- Ties the fixed output ring of a robot wrist's flat reducer to one cheek of the fork, and holds the outer bearing of its input shaft.
- Depths count from the cheek's outer face; all on one axis.
- Cheek: recess 98 across and 4 deep, then an 82 bore. On a 90 circle: eight M3 threads (22.5°, then every 45°), a 3 mm dowel at 0°, and M4 threads for a cover at 90°, 180° and 270°, which must stay reachable.
- Reducer: output 75 across, face at depth 6. Sixteen M3 threads on a 62 circle, 18° apart, with 18°, 108°, 198° and 288° left out.
- Shaft 8 mm; bearing 8 × 16 × 5.
- A belt runs 1.5 above the cheek.
- Peak torque 51 N m. 200 a year.

Reducer and shaft bearing must share one axis, so their seats are turned in one chucking: a 75.04 mm recess, 3 mm deep, and a 16 mm bore. The bar is 6061, light enough for a wrist and easy to turn.

The rim is 97.92 mm across and 4 mm thick. It centres in the cheek's recess and ends flush. The spigot behind it is 79 mm, clear of the 82 mm bore, so only one diameter locates.

The web over the reducer is 6 mm: 5 for the bearing and 1 for a shoulder. That shoulder has a 13.5 mm bore, so it touches the outer ring only.

With the belt 1.5 mm away, every screw is countersunk. At 51 N m the eight rim screws share 51 / 0.045 = 1,133 N, or 142 N each. A reamed hole takes the dowel, and three 4.5 mm holes let the cover's screws through.

The model, in FreeCAD:

```python
"""Carrier. The cheek's outer face is at z = 48 and z points out of the cheek, so a depth d lies at z = 48 - d. Angles run anticlockwise, seen from outside."""

import math
import FreeCAD as App
import Part
from FreeCAD import Vector

SLIP, PILOT = 0.04, 3  # play and depth of a pilot
CLEAR = {2.5: 2.9, 3: 3.4, 4: 4.5, 5: 5.5, 6: 6.6, 12: 13.5}
SUNK_HEAD = 2.24  # ISO 10642, in diameters
FLAT_20 = {"height": 19, "out": 75, "out_pcd": 62, "screw": 3, "floor": 6}
OUTPUT_ANGLES = [18 * k for k in range(20) if k % 5 != 1]
J5_SEAT = 23
CHEEK_OUT = 48
CARRIER = 98
CARRIER_PCD = 90
RIM = 4
CARTRIDGE = (25.5, 47)
SMALL_BEARING = (8, 16, 5, 10.6)
BEARING_RELIEF = 13.5  # a shoulder of this bore touches a 688's outer ring only


def polar(radius, angle):
    return Vector(radius * math.cos(math.radians(angle)), radius * math.sin(math.radians(angle)), 0)


def ring(pcd, angles, z=0):
    """Places on a bolt circle."""
    return [polar(pcd / 2, a) + Vector(0, 0, z) for a in angles]


def half_section(points):
    """A profile (radius, z), ready to be revolved about Z."""
    corners = [Vector(r, 0, z) for r, z in points]
    return Part.Face(Part.makePolygon(corners + corners[:1]))


def stepped(outside, inside, edge):
    """The profile of a turned piece from rows (diameter, from z, to z). Square outer corners get a lead-in."""
    def run(rows):
        return [Vector(d / 2, z, 0) for d, a, b in rows for z in (a, b)]

    points, out = run(outside) + run(inside)[::-1], []
    for before, at, after in zip(points[-1:] + points, points, points[1:] + points[:1]):
        a, b = at - before, after - at
        shortest = min(a.Length, b.Length)
        a.normalize()
        b.normalize()
        if a.cross(b).z > 0.99 and shortest > 2.4 * edge:
            out += [at - a * edge, at + b * edge]
        else:
            out.append(at)
    return [(p.x, p.y) for p in out]


def drilling(at, d, depth, sink=0):
    """The room that a hole takes, with countersink and drill point."""
    r = d / 2
    mouth = [(sink / 2, 0), (r, r - sink / 2)] if sink else [(r, 0)]
    points = [(0, 0), *mouth, (r, -depth), (0, -depth - 0.6 * r)]
    solid = half_section(points).revolve(Vector(0, 0, 0), Vector(0, 0, 1), 360)
    return solid.translated(at)


def cleared(size, grip, spots):
    return [drilling(s, CLEAR[size], grip + 0.5, SUNK_HEAD * size) for s in spots]


def pin_hole(at, d, depth):
    return drilling(at, d, depth, d + 0.8)


RIM_Z = CHEEK_OUT - RIM
J5_FACE = J5_SEAT + FLAT_20["height"]
CARRIER_PROFILE = stepped([(FLAT_20["out"] + 4, J5_FACE - PILOT, RIM_Z), (CARRIER - 2 * SLIP, RIM_Z, CHEEK_OUT)],
                          [(FLAT_20["out"] + SLIP, J5_FACE - PILOT, J5_FACE), (SMALL_BEARING[1], J5_FACE, CARTRIDGE[1]), (BEARING_RELIEF, CARTRIDGE[1], CHEEK_OUT)], 0.3)
CARRIER_HOLES = [*cleared(FLAT_20["screw"], FLAT_20["floor"], ring(FLAT_20["out_pcd"], OUTPUT_ANGLES, J5_FACE + FLAT_20["floor"])),
                 *cleared(3, RIM, ring(CARRIER_PCD, [22.5 + 45 * k for k in range(8)], CHEEK_OUT)),
                 *(drilling(at, CLEAR[4], RIM + 1) for at in ring(CARRIER_PCD, (90, 180, 270), CHEEK_OUT)),
                 pin_hole(Vector(CARRIER_PCD / 2, 0, CHEEK_OUT), 3, RIM + 1.5)]

piece = half_section(CARRIER_PROFILE).revolve(Vector(0, 0, 0), Vector(0, 0, 1), 360)

result = piece.cut(CARRIER_HOLES)
Part.show(result)
```
